Design the double gear that drives a steering servo's output wheel. It turns freely on a fixed, hardened 1.6 mm pin, between a shim at z 0 and a bush face at z 6.0, and is lowered onto the pin from above.

- Input: a 10-tooth pinion, module 0.2, shifted +0.5, 4.8 mm away, z 3.6 to 6.1. Step down 3.8:1.
- Output: a 34-tooth wheel, module 0.3, shifted −0.5, 6.6 mm away on the opposite side, z 0.4 to 3.8. It has a 5.3 mm hub above its teeth.
- Both meshes use 22.5° flanks.
- A 5.4 mm bell turns on the input's axis up to z 1.95.

It delivers 0.39 N·m at stall, friction included, and runs greased. Yearly need: 20,000.

The centre distances give a 38-tooth wheel and a 10-tooth pinion. The wheel must start within 0.2 mm of the output teeth, which leaves a hob no run-out for the pinion. So both are metal injection moulded as one piece in 16MnCr5, then case-hardened.

The pinion carries 0.39 / 0.0015 = 260 N. Shifting it out by 0.5 module thickens its roots and leaves 0.48 mm of steel over the bore. It runs from z 0 to 3.95 and so covers the full face of the wheel it drives.

The 2 mm wheel above is 7.76 mm across and passes the output hub with 0.07 mm to spare. The bore is 1.615 mm, sized before hardening, with a 0.1 mm lead-in at the pinion end where the pin enters. At 5.95 mm long the gear has 0.05 mm of float.

The part in build123d (millimetres):

```python
"""Third gear."""

import math
from build123d import *

Z_CEILING = 25.3
Z_DECK = 16.9
MESHES = ((0.15, 9, 49), (0.15, 15, 49), (0.2, 10, 38), (0.3, 10, 34))
RETURN_MESH = 1  # the one that leads back to the motor's end
PRESSURE_ANGLE, SHIFTS = 22.5, (0.45, 0.7, 0.5, 0.5)  # each pinion is shifted out, and its wheel in
ADDENDUM, PINION_DEDENDUM, WHEEL_DEDENDUM = 0.9, 1.2, 1.1  # in modules; the pinions' roots are deeper, to clear the wheels' broad tips
PINION_RISE, WHEEL_RISE = 0.25, 0.55  # in modules; the round root rises so far up the flanks
BACKLASH = 0.02  # in each mesh
WHEEL_FACES = (0.6, 1, 2, 3.4)
CENTRE_PIN_D = 1.6
PIN_PLAY = 0.015  # in the gears; each hardened lot is gauged, and gets its pins from the needle rollers' 0.002 grades
LOWER_BUSH_PROUD, UPPER_BUSH_PROUD = 0.2, 0.15  # the centre pin's bushes keep the wheels off deck and ceiling; the end pin's lie flush
SHIM_T, END_FLOAT, WHEEL_GAP = 0.1, 0.05, 0.15  # each shaft's float is set by choosing its shim, 0.05 to 0.2 thick
Z_GEAR_1 = Z_DECK + LOWER_BUSH_PROUD
Z_GEAR_2 = Z_GEAR_1 + WHEEL_FACES[0] + WHEEL_GAP
Z_CENTRE_SHIM = Z_GEAR_2 + WHEEL_FACES[1] + WHEEL_GAP + END_FLOAT
Z_GEAR_3 = Z_CENTRE_SHIM + SHIM_T
Z_UPPER_BUSH = Z_CEILING - UPPER_BUSH_PROUD
GEAR_3_L = Z_UPPER_BUSH - END_FLOAT - Z_GEAR_3
BORE_CHAMFER = 0.1
CUT = Mode.SUBTRACT
TINY = 1e-6


def level(z):
    return Plane.XY.offset(z)


def polar(radius, angle):
    return radius * math.cos(angle), radius * math.sin(angle)


def teeth_outline(module, teeth, shift, dedendum, rise, tooth_first):
    """Involute teeth with round roots; a tooth points to +x, or else a gap to -x."""
    angle = math.radians(PRESSURE_ANGLE)
    pitch_r = module * teeth / 2
    base_r, tip_r, root_r = pitch_r * math.cos(angle), pitch_r + module * (ADDENDUM + shift), pitch_r - module * (dedendum - shift)
    foot_r = max(base_r, root_r + module * rise)

    def half_tooth(r):
        roll = math.acos(min(1, base_r / r))
        return (math.pi / 2 + 2 * shift * math.tan(angle) - BACKLASH / 2 / module) / teeth + math.tan(angle) - angle - math.tan(roll) + roll

    flank = [(r, half_tooth(r)) for r in (foot_r + (tip_r - foot_r) * (k / 4) ** 2 for k in range(5))]
    edges = []
    for k in range(teeth):
        middle = 2 * k * math.pi / teeth + (0 if tooth_first else math.pi + math.pi / teeth)
        rising = [polar(r, middle - a) for r, a in flank]
        falling = [polar(r, middle + a) for r, a in reversed(flank)]
        root, next_foot = polar(root_r, middle + math.pi / teeth), polar(foot_r, middle + 2 * math.pi / teeth - half_tooth(foot_r))
        edges += [Edge.make_spline(rising), Edge.make_line(rising[-1], falling[0]),
                  Edge.make_spline(falling), Edge.make_three_point_arc(falling[-1], root, next_foot)]
    return Face(Wire(edges))


def pinion_outline(mesh):
    return teeth_outline(MESHES[mesh][0], MESHES[mesh][1], SHIFTS[mesh], PINION_DEDENDUM, PINION_RISE, mesh != RETURN_MESH)


def wheel_outline(mesh):
    return teeth_outline(MESHES[mesh][0], MESHES[mesh][2], -SHIFTS[mesh], WHEEL_DEDENDUM, WHEEL_RISE, mesh == RETURN_MESH)


def raise_up(outline, z0, z1, mode=Mode.ADD, taper=0):
    """Extrudes an outline from z0 to z1 in the part that is being built."""
    return extrude(level(z0) * outline, amount=z1 - z0, dir=(0, 0, 1), taper=taper, mode=mode)


def disc(d, places=((0, 0),)):
    with BuildSketch() as plan:
        with Locations(*places):
            Circle(d / 2)
    return plan.sketch


def edges_at(part, z):
    return part.edges().filter_by_position(Axis.Z, z - TINY, z + TINY).filter_by(lambda e: abs((e @ 0).Z - (e @ 1).Z) < TINY)


def rims_at(part, z, d):
    return edges_at(part, z).filter_by(GeomType.CIRCLE).filter_by(lambda e: abs(e.radius - d / 2) < TINY and e.is_closed)


def cut_bore(gear, pin_d, length, z_mouth, stock):
    """The bore for a pin, with a lead-in where the pin enters; stock is left for sizing."""
    d = pin_d + PIN_PLAY - 2 * stock
    raise_up(disc(d), 0, length, CUT)
    chamfer(rims_at(gear, z_mouth, d), BORE_CHAMFER + stock)


stock = 0.0

with BuildPart() as gear:
    raise_up(pinion_outline(3), 0, GEAR_3_L - WHEEL_FACES[2])
    raise_up(wheel_outline(2), GEAR_3_L - WHEEL_FACES[2], GEAR_3_L)
    cut_bore(gear, CENTRE_PIN_D, GEAR_3_L, 0, stock)

result = gear.part
```
